A welding robot's hollow cast arm has an opening at the shoulder that needs a removable lid against spatter, 400 a year. With the shoulder axis as datum, the opening is bounded by an arc of 57 mm radius about the axis and one of 27 mm about a point 40 mm behind and 112 mm above it, joined by tangents. A flat rim 13 mm wide surrounds it, with six M4 threads 6.5 mm inside its outer edge, at about (27, 74), (−30, 144), (−71, 83), (−63, −8), (0, −64) and (63, −8), counted ahead and above. Two moving cables pass through the lid and must not chafe: a 25 mm harness on the axis, and a 16 mm welding cable 35 mm behind and 10 mm above it. The lid carries no other load.

With nothing to carry but the tug of two cables, a flat plate is enough. It is laser cut from 2 mm S235, tumbled to take off the burrs, and painted. No bend or weld is needed, because the rim is flat.

The outline follows the rim's outer edge, with radii of 70 and 40 mm, so the lid covers the full 13 mm. Six 4.5 mm holes clear the M4 screws.

Bare sheet would cut the cables, so both holes are sized for stock rubber grommets made for 2 mm sheet. A 36 mm hole takes one with a 26 mm bore for the harness, and a 20 mm hole one with a 17 mm bore for the welding cable. The hole centres are 36.4 mm apart, which leaves 8.4 mm of steel between the holes and room for both grommets' lips.

The model, in OpenSCAD:

```openscad
// Shoulder hatch, lying flat: the origin is on the shoulder axis, x runs ahead and y above, and the outer face is z = 0.

$fn = 96;

CLEARANCE = 4.5;  // M4
HATCH = [[0, 0, 70], [-40, 112, 40]];  // the circles (x, y, radius) that the outline runs round anticlockwise
HATCH_T = 2;
HATCH_INSET = 6.5;  // outline to screw centres
HATCH_SCREWS = 6;
WELD_ENTRY = [-35, 10];  // the welding cable passes the hatch in a grommet of its own
WELD_ENTRY_D = 20;
GROMMET_D = 36;
eps = 0.01;

function circle_at(i) = HATCH[i % len(HATCH)];
function centre(i) = [circle_at(i).x, circle_at(i).y];
function radius(i) = circle_at(i)[2];
function polar(r, angle) = r * [cos(angle), sin(angle)];

// Straight run i goes from circle i to the next one; arc i follows it.
function way(i) =
    let (d = centre(i + 1) - centre(i))
    atan2(d.y, d.x) + asin((radius(i) - radius(i + 1)) / norm(d));
function run_length(i) =
    sqrt(pow(norm(centre(i + 1) - centre(i)), 2) - pow(radius(i) - radius(i + 1), 2));
function turn(i) = ((way(i + 1) - way(i)) % 360 + 360) % 360;
function arc_length(i, inset) = (radius(i + 1) - inset) * turn(i) * PI / 180;

function contour_length(inset, i = 0) =
    i == len(HATCH) ? 0 : run_length(i) + arc_length(i, inset) + contour_length(inset, i + 1);

// The point at a distance along the inset outline, from the start of its first straight run
function position_at(distance, inset, i = 0) =
    let (
        run = run_length(i),
        arc = arc_length(i, inset),
        r = radius(i + 1) - inset
    )
    distance <= run
        ? centre(i) + polar(radius(i) - inset, way(i) - 90) + polar(distance, way(i))
    : distance <= run + arc
        ? centre(i + 1) + polar(r, way(i) - 90 + (distance - run) / r * 180 / PI)
    : position_at(distance - run - arc, inset, i + 1);

HATCH_SPOTS = [
    for (k = [0 : HATCH_SCREWS - 1])
        position_at((k + 0.5) / HATCH_SCREWS * contour_length(HATCH_INSET), HATCH_INSET)
];

module contour() {
    hull()
        for (c = HATCH)
            translate([c.x, c.y])
                circle(r = c[2], $fn = 360);
}

module holes(spots, diameter) {
    for (spot = spots)
        translate([spot.x, spot.y, -eps])
            cylinder(d = diameter, h = HATCH_T + 2 * eps);
}

difference() {
    linear_extrude(HATCH_T)
        contour();
    holes(HATCH_SPOTS, CLEARANCE);
    holes([[0, 0]], GROMMET_D);
    holes([WELD_ENTRY], WELD_ENTRY_D);
}
```
